A waiter robot's chest is closed by a front and a back cover, and an arm sinks into each flank. This is the front one. Datum: the floor, and the vertical plane of the side seams.

1. It starts above the belly cover at 620 mm, 141 mm to each side and 149 mm deep.
2. It ends at 886.5 mm under a ball head, whose round lower opening has a radius of 74 mm.
3. Half widths at the seam, shared with the back cover: 131 mm at 680 high, 125 at 740, 116 at 790 and 99 at 840.
4. Seen from the side, each arm needs free space up to 13 mm ahead of the seam plane from 712 to 841 mm high, and up to 56 mm ahead from about 655 to 707.
5. Lugs are bonded inside at the seams, up to 646 mm and from 849 to 876 mm. The arms put no load on the cover.
6. 150 a year.

The neck end must meet a round head and the lower end a deeper belly. So the plan is very nearly a circle from 740 mm up, and grows slightly deeper than wide below that.

I vacuum form it in ABS with a 3 mm wall, pulled forward. Forming leaves no openings, so those for the arms are routed afterwards, from the left and from the right, to one stepped outline: narrow beside the upper arm, and reaching 56 mm forward where the forearm leaves the flank.

Each opening removes most of the seam edge. What is left is about 30 mm at the waist and 45 mm at the neck, which is where the lugs hold it. The bottom edge starts at 620.4 mm, half of a 0.8 mm gap to the belly.

CAD program (CadQuery, mm):

```python
"""Chest front. It faces -y, with the side seams at y = 0 and the floor at z = 0; SPINE_Y and ARM_NOTCH count y from a plane 40 mm ahead of the seams."""

from math import cos, hypot, pi, radians, sin, tan
import cadquery as cq

WALL = 3  # wall of every formed shell
SEAM = 0.8  # gap between two shells
SPINE_Y = 40  # the side seams, the neck and the head's centre
BODY_ROWS = [  # z, half width, depth of the front, fullness
    (160, 163, 212, 3.2),  # run-out of the forming tool
    (200, 180, 230, 3.2),
    (240, 194, 241, 3.3),
    (300, 205, 248, 3.3),
    (370, 207, 245, 3.1),
    (440, 198, 231, 2.7),
    (510, 180, 205, 2.4),
    (570, 158, 173, 2.2),
    (620, 141, 149, 2.1),
    (680, 131, 133, 2.0),
    (740, 125, 125, 2.0),
    (790, 116, 116, 2.0),
    (840, 99, 99, 2.0),
    (888, 73, 73, 2.0),
    (920, 54, 54, 2.0),  # run-out of the forming tool
]
BODY_DRAFT = 1.5
WAIST_Z, NECK_Z = 620, 886.5
ARM_NOTCH = [(104, 651, 34), (104, 765, 150), (97, 817, 40), (73, 841, 30), (27, 841, 17), (27, 712, 2), (-15, 707, 12), (-16, 657, 10), (30, 651, 100)]  # y, z, radius: the chest's opening round an arm
FAR = 1500


def blend(rows, s):
    """The row at s, on smooth curves through all rows."""
    k = min(max(sum(r[0] <= s for r in rows) - 1, 0), len(rows) - 2)
    before, a, b, after = rows[max(k - 1, 0)], rows[k], rows[k + 1], rows[min(k + 2, len(rows) - 1)]
    h = b[0] - a[0]
    t = (s - a[0]) / h
    return [(1 + 2 * t) * (1 - t) ** 2 * p + t * t * (3 - 2 * t) * q
            + h * t * (1 - t) ** 2 * (q - o) / (b[0] - before[0]) + h * t * t * (t - 1) * (r - p) / (after[0] - a[0])
            for o, p, q, r in zip(before, a, b, after)][1:]


def arch(half, high, fullness, lean):
    """Points of an arch whose drafted legs run on a little below its foot."""
    points = []
    for k in range(-1, 26):
        c, s = cos(k * pi / 24), sin(k * pi / 24)
        size = (abs(c) ** fullness + max(s, 0) ** fullness) ** (-1 / fullness)
        points.append(cq.Vector(size * c * (half - size * s * high * tan(radians(lean))), size * s * high, 0))
    return points


def body_arch(z):
    return arch(*blend(BODY_ROWS, z), BODY_DRAFT)


def body_form(inset):
    """The front of belly and chest, about the spine."""
    sections = []
    for z in range(BODY_ROWS[0][0], BODY_ROWS[-1][0] + 1, 20):
        here, before, after, points = body_arch(z), body_arch(z - 1), body_arch(z + 1), []
        for k, p in enumerate(here):
            along = (here[min(k + 1, len(here) - 1)] - here[max(k - 1, 0)]).normalized()
            out = cq.Vector(along.y, -along.x, 0)
            q = p - out * (inset * hypot(1, (after[k] - before[k]).dot(out) / 2))
            points.append(cq.Vector(-q.x, -q.y, z))  # the arch rises toward -y
        sections.append(cq.Wire.assembleEdges([
            cq.Edge.makeSpline(points, parameters=list(range(len(points)))),
            cq.Edge.makeLine(points[-1], points[0]),
        ]))
    return cq.Workplane(obj=cq.Solid.makeLoft(sections))


def arm_notch():
    notch = (
        cq.Workplane("YZ", origin=(-FAR, -SPINE_Y, 0))
        .polyline([(y, z) for y, z, _ in ARM_NOTCH])
        .close()
        .extrude(2 * FAR)
    )
    for y, z, radius in ARM_NOTCH:
        notch = notch.edges(cq.selectors.NearestToPointSelector((0, y - SPINE_Y, z))).fillet(radius)
    return notch


def make_chest_front():
    low = WAIST_Z + SEAM / 2
    bounds = (
        cq.Workplane("XY", origin=(0, -SEAM / 2 - FAR, low))
        .box(2 * FAR, FAR, NECK_Z - low, centered=(True, False, False))
    )
    return body_form(0).intersect(bounds).cut(body_form(WALL)).cut(arm_notch())


result = make_chest_front()
```
